- Last wheel of a turntable motor's gear train: turns the output shaft at 2.5 rpm, either way, from a pinion at 7.5 rpm.
- Datum: the shaft's axis and its Ø6.96 shoulder, which faces backward; z forward.
- Shaft: unhardened C45. Behind the shoulder is a Ø6 seat with one flat 2.5 mm from the axis, then a Ø4.6 neck.
- Pinion: hardened steel, 13 teeth, module 0.5, 20°, profile shift +0.4, axis 13.0 mm away, teeth from z −3.4 to 0.2.
- Room: another wheel's face at z −3.4 can rise 0.2; the can's wall is 11 mm from the axis.
- A bush flange, Ø14 with a Ø7 bore, lies at z 0.2. A 20 N forward pull on the shaft must reach it through this gear.
- Torque 0.49 N·m continuous, 2.6 N·m in a short jam.
- Greased for life, indoors. 300,000 a year.

A 3:1 step from 13 teeth needs 39. The wheel's profile shift is −0.4, which cancels the pinion's and keeps the standard 13.0 mm centres; its tip circle is then Ø20.1.

The rated tooth force is 0.49 N·m / 9.75 mm = 50 N. On a tooth 2.9 mm wide, with form factor 0.35, that is 50 / (0.5 × 2.9 × 0.35) = 99 MPa, too much for acetal. A jam brings about 525 MPa if one tooth takes it all at its tip, so the steel is quenched and tempered to 35 HRC.

The 2.9 mm width leaves at least 0.3 mm to the wheel behind.

Pressing and sintering forms the teeth, the flatted bore and the countersink in one stroke, with no cutting. The flat carries the torque. In a jam it may bruise the softer shaft; this is to be tested.

The countersink, 0.4 mm deep at the rear, takes the staked rear edge of the shaft's seat. A pull then presses the gear's plain front face onto the bush flange.

The part in CadQuery (millimetres):

```python
"""Output gear; z = 0 is its rear face, 2.9 mm behind the shaft's shoulder, and z points forward."""

from math import acos, cos, degrees, pi, radians, sin, tan
import cadquery as cq


def polar(r, angle):
    return r * cos(radians(angle)), r * sin(radians(angle))


MESHES = (  # module, pinion's teeth, wheel's teeth, profile shift, backlash
    (0.4, 12, 50, 0.35, 0.08), (0.4, 13, 52, 0.3, 0.08), (0.5, 10, 40, 0.42, 0.08), (0.5, 13, 39, 0.4, 0.05))
WHEEL_H = (1.4, 3.0, 1.6, 2.9)
PRESSURE_ANGLE = 20
PINION_ADDENDUM = 0.9
SHAFT_D = 7.0
FLAT_DEPTH = 1.0
FLAT_Y = FLAT_DEPTH - SHAFT_D / 2
SEAT_D = 6.0
SEAT_HEAD = 0.4


def teeth(mesh, wheel):
    """Involute outline of a mesh's pinion or wheel, with a tooth on +x."""
    m, pinion_z, wheel_z, shift, backlash = MESHES[mesh]
    z, shift = (wheel_z, -shift) if wheel else (pinion_z, shift)
    alpha = radians(PRESSURE_ANGLE)
    base, root, tip = m * z / 2 * cos(alpha), m * (z / 2 + shift - 1.25), m * (z / 2 + shift + (1 if wheel else PINION_ADDENDUM))
    half = (pi / 2 + 2 * shift * tan(alpha) - backlash / 2 / m) / z + tan(alpha) - alpha
    start = max(base, root + m / 4)
    radii = [start + (tip - start) * (k / 4) ** 1.5 for k in range(5)]
    flank = [(r, degrees(half - tan(acos(base / r)) + acos(base / r))) for r in radii]
    foot = flank[0][1] + degrees(m / 4 / root)

    def arc(r, a, b):
        return cq.Edge.makeThreePointArc(*(cq.Vector(*polar(r, t)) for t in (a, (a + b) / 2, b)))

    edges = []
    for a in (360 * k / z for k in range(z)):
        for side in (-1, 1):
            involute = cq.Edge.makeSpline([cq.Vector(*polar(r, a + side * w)) for r, w in flank])
            edges.append(involute)
            edges.append(cq.Edge.makeTangentArc(
                involute.startPoint(), involute.tangentAt(0) * -1, cq.Vector(*polar(root, a + side * foot))))
        edges.append(arc(tip, a - flank[-1][1], a + flank[-1][1]))
        edges.append(arc(root, a + foot, a + 360 / z - foot))
    return cq.Wire.assembleEdges(edges)


def flatted():
    """The section of the output gear's seat; the flat carries the torque."""
    return (
        cq.Sketch()
        .circle(SEAT_D / 2)
        .push([(0, FLAT_Y - SEAT_D / 2)])
        .rect(SEAT_D, SEAT_D, mode="s")
        .reset()
    )


def staked_seat():
    """The seat as staked: it fills the gear's bore, and its head the countersink."""
    head = cq.Workplane(obj=cq.Solid.makeCone(SEAT_D / 2 + SEAT_HEAD, SEAT_D / 2, SEAT_HEAD))
    below_flat = (
        cq.Workplane("XY", origin=(0, FLAT_Y - SEAT_D / 2, 0))
        .box(2 * SEAT_D, SEAT_D, SEAT_HEAD, centered=(True, True, False))
    )
    return (
        cq.Workplane("XY")
        .placeSketch(flatted())
        .extrude(WHEEL_H[3])
        .union(head.cut(below_flat))
    )


gear = (
    cq.Workplane("XY")
    .add(teeth(3, wheel=True))
    .toPending()
    .extrude(WHEEL_H[3])
    .cut(staked_seat())
)

result = gear
```
